One column carries both the crankshaft and the piston guide of a shaking drive. The datum is the crank's axis where it crosses the push rod's line; x runs right along the crank.
- Two ball bearings, 40 mm outside and 12 mm wide, at x 30 to 42 and 64.1 to 76.1, with a sleeve between their outer rings. They must line up. A retainer with four M4 screws, 42 mm square, presses on the right one, which must stand 0.1 mm proud.
- The guide, 60 mm wide and 80 mm high, seats at x 28, centred 98 mm up. Four M6 screws, 44 mm across by 50 mm high, pass through the column into it.
- The base plate is 44 mm down, with M6 screws from below at x 38 and 66, 20 mm to front and rear.
- Force: 1,200 N up and down at x 0, at 35 Hz.
- Room: counterweight up to x 26, pulley from x 83, motor 53 mm in front, ballast 56 mm behind, drip pan 145 mm up.
- 300 a year.

Crank and guide must stay square to each other, so one solid block holds both. It is milled from aluminium, 60 mm wide, 48 mm thick and 182 mm high. Its left face clears the counterweight by 2 mm and seats the guide; its top is level with the guide's.

Both bearings sit in one straight bore from the right, so they line up by themselves. It stops at a 2 mm lip with a 34 mm hole, which catches only the outer ring. At 46 mm deep it leaves the right bearing 0.1 mm proud.

The bore is 39.97 mm. Aluminium outgrows the steel ring by 40 x 11e-6 = 0.0004 mm per degree, so the 0.03 mm of grip survives a warm drive.

The force acts 52 mm from the column's middle. Beside the bore two walls of 10 mm remain: 1,200 x 52 / (20 x 48² / 6) = 8 MPa. The size thus follows from the seats and screws, not from strength.

The model, in FreeCAD:

```python
"""Upright. The origin lies on the crank's axis at the left face, which is x 28 in the brief.

Here x runs to the rear, y up and z right along the crank, so UP points right and REAR points up.
"""

import FreeCAD as App
import Part
from FreeCAD import Vector

UP = Vector(0, 0, 1)
REAR = Vector(0, 1, 0)
SIDES = (-1, 1)
CLEAR = {3: 3.4, 4: 4.5, 5: 5.5, 6: 6.6}


def grid(across, along, x=0, y=0):
    return [(x + i * across / 2, y + j * along / 2) for j in SIDES for i in SIDES]


FOOT_H = 20
BASE_T = 3
BASE_TOP = FOOT_H + BASE_T
LEAD_IN = 0.5
THROW, LINK, CRANK_Z = 17, 98, 100
MOUNT_H = 23
PLATE_T = 10
PLATE_Z = BASE_TOP + MOUNT_H
PLATE_TOP = PLATE_Z + PLATE_T
PIN_Z = CRANK_Z - THROW
WRIST_Z = PIN_Z + LINK
GUIDE_H = 80
GUIDE_Z = WRIST_Z + THROW
GUIDE_SCREWS = grid(44, 50)
UPRIGHT_X, UPRIGHT_T, UPRIGHT_W, UPRIGHT_H, LIP_D, LIP_T = 28, 48, 60, GUIDE_Z + GUIDE_H / 2 - PLATE_TOP, 34, 2
UPRIGHT_SCREWS = grid(28, 40, UPRIGHT_X + UPRIGHT_T / 2)
RETAINER_SCREWS = grid(42, 42)
MAIN = (17, 24.4, 40, 12)
MAIN_BORE = MAIN[2] - 0.03


def about(middle, points):
    return [(middle[0] + x, middle[1] + y) for x, y in points]


def holes(piece, points, d, deep, way=UP):
    """Holes in the piece in hand, to that depth on both sides of each point."""
    return piece.cut([Part.makeCylinder(d / 2, 2 * deep, Vector(*p) - way * deep, way) for p in points])


foot = PLATE_TOP - CRANK_Z
upright = Part.makeBox(UPRIGHT_W, UPRIGHT_H, UPRIGHT_T, Vector(-UPRIGHT_W / 2, foot, 0))
upright = holes(upright, [(0, 0, UPRIGHT_T)], LIP_D, 2 * UPRIGHT_T)
upright = holes(upright, [(0, 0, UPRIGHT_T)], MAIN_BORE, UPRIGHT_T - LIP_T)
upright = upright.cut(
    Part.makeCone(MAIN_BORE / 2, MAIN_BORE / 2 + LEAD_IN, LEAD_IN, Vector(0, 0, UPRIGHT_T - LEAD_IN))
)
upright = holes(upright, [(*p, UPRIGHT_T) for p in RETAINER_SCREWS], 4, 13)
upright = holes(upright, [(*p, UPRIGHT_T) for p in about((0, GUIDE_Z - CRANK_Z), GUIDE_SCREWS)], CLEAR[6], 2 * UPRIGHT_T)
upright = holes(upright, [(y, foot, x - UPRIGHT_X) for x, y in UPRIGHT_SCREWS], 6, 16, REAR)

result = upright.removeSplitter()
Part.show(result)
```
